- A rocker that presses a microplate against the front of its nest on an orbital shaker, and lets go when a solenoid pushes it. Datum: its pivot, a 4 mm pin. "Forward" is toward the plate.
- It swings in a slot 12 mm wide.
- Plate edge: 8.1 mm forward, from 9.5 to 12 mm below the pivot.
- Nest floor: it carries the plate and ends 4.5 mm forward of the pivot, from 12 to 15 mm below it. The rocker must clear it.
- Spring: 5 mm outside, 14 N, pushing forward 12 mm below the pivot from a wall 9 mm behind it. It needs 9.5 mm of length.
- Solenoid pin: 43 mm below, its tip 6 mm forward at rest, pushing backward with 8 N over 8 mm. The shaker orbits by 1.5 mm each way and must not touch it.
- Hold a 300 g plate at 1,200 rpm; free it by at least 1 mm.
- 60 a year.

At 1,200 rpm and 1.5 mm the plate pulls 0.3 x 126² x 0.0015 = 7.1 N. The nose sits 10.2 mm below the pivot, so the spring presses with 14 x 12 / 10.2 = 16.5 N, more than twice that.

For release I take the tail down past the solenoid's pin. There 8 N at 43 mm gives 344 N mm against the spring's 168. A swing of 6° frees the plate by 1.07 mm and uses 4.5 mm at the tail. The tail's front face is 2.5 mm forward of the pivot, 3.5 mm from the resting pin, so 2 mm remains while shaking.

The body is 11.6 mm wide, with 0.2 mm of play on each side. The nose is 1.2 mm high at its tip, to bear on the plate's low flange only. A blind 5.5 mm pocket holds the spring. I mill the whole outline from aluminium plate in one set-up, which keeps the moving mass small, then drill the pivot and the pocket.

The part in build123d (millimetres):

```python
"""Plate clamp, drawn where it stands on the shaker: the pivot runs along x at y = 50.5, z = 80; forward is -y, and up is +z."""

import math
from build123d import *

CUT = Mode.SUBTRACT


def middle(span):
    return (span[0] + span[1]) / 2


def about(centre, size):
    return centre - size / 2, centre + size / 2


def pointing(at, way):
    return Plane(Vector(at), z_dir=way).location


DOWEL = (4, 20)
MICROPLATE = (127.76, 85.48)
NEST_FLOOR = 3
SHAKER_HEIGHT = 61
PLATFORM_Z = (SHAKER_HEIGHT + 0.5, 65)
NEST_PLAY = 0.6
CLAMP_X = 42
CLAMP_T = 11.6
CLAMP_Y = (46.5, 54.5)
CLAMP_PIVOT = (50.5, 80)
CLAMP_TAIL_Y = (48, 52)
CLAMP_TAIL_Z = 33
EAR_TOP = 84
CLAMP_SPRING = (5, 0.7)
CLAMP_SPRING_Y = 50
CLAMP_SPRING_Z = 68


def spot(axis, a, b, level):
    return Vector({"x": (level, a, b), "y": (a, level, b), "z": (a, b, level)}[axis])


def profile(axis, outline, level=0):
    corners = [spot(axis, c[0], c[1], level) for c in outline]
    turns = []
    for k, corner in enumerate(corners):
        if len(outline[k]) < 3 or not outline[k][2]:
            turns.append([corner])
            continue
        back, on = (corners[k - 1] - corner).normalized(), (corners[(k + 1) % len(corners)] - corner).normalized()
        half, radius = math.radians(back.get_angle(on)) / 2, outline[k][2]
        leg, sag = radius / math.tan(half), radius / math.sin(half) - radius
        turns.append([corner + back * leg, corner + (back + on).normalized() * sag, corner + on * leg])
    edges = []
    for turn, following in zip(turns, turns[1:] + turns[:1]):
        if len(turn) == 3:
            edges.append(Edge.make_three_point_arc(*turn))
        if (following[0] - turn[-1]).length > 1e-6:
            edges.append(Edge.make_line(turn[-1], following[0]))
    return Face(Wire(edges))


def prism(axis, outline, span, mode=Mode.ADD):
    extrude(profile(axis, outline, span[0]), amount=span[1] - span[0], dir=spot(axis, 0, 0, 1), mode=mode)


def rounds(axis, centres, d, span, mode=Mode.ADD):
    with Locations(*[pointing(spot(axis, a, b, middle(span)), spot(axis, 0, 0, 1)) for a, b in centres]):
        Cylinder(d / 2, abs(span[1] - span[0]), mode=mode)


def holes(axis, centres, d, span):
    rounds(axis, centres, d, span, CUT)


(front, back), (near, far), nose, flange = CLAMP_Y, CLAMP_TAIL_Y, (MICROPLATE[1] - NEST_PLAY) / 2, PLATFORM_Z[1] + NEST_FLOOR
with BuildPart() as piece:
    prism("x", [(nose, flange + 1.2), (front, flange + 1.2, 1.6), (front, 62), (near, 58, 4), (near, CLAMP_TAIL_Z, 1.5), (far, CLAMP_TAIL_Z, 1.5), (back, 62),
                (back, EAR_TOP, 3.9), (front, EAR_TOP, 3.9), (front, 75, 2), (nose, flange + 2.4)], about(CLAMP_X, CLAMP_T))
    holes("x", [CLAMP_PIVOT], DOWEL[0] + 0.05, about(CLAMP_X, CLAMP_T))
    holes("y", [(CLAMP_X, CLAMP_SPRING_Z)], CLAMP_SPRING[0] + 0.5, (CLAMP_SPRING_Y, back))

result = piece.part
```
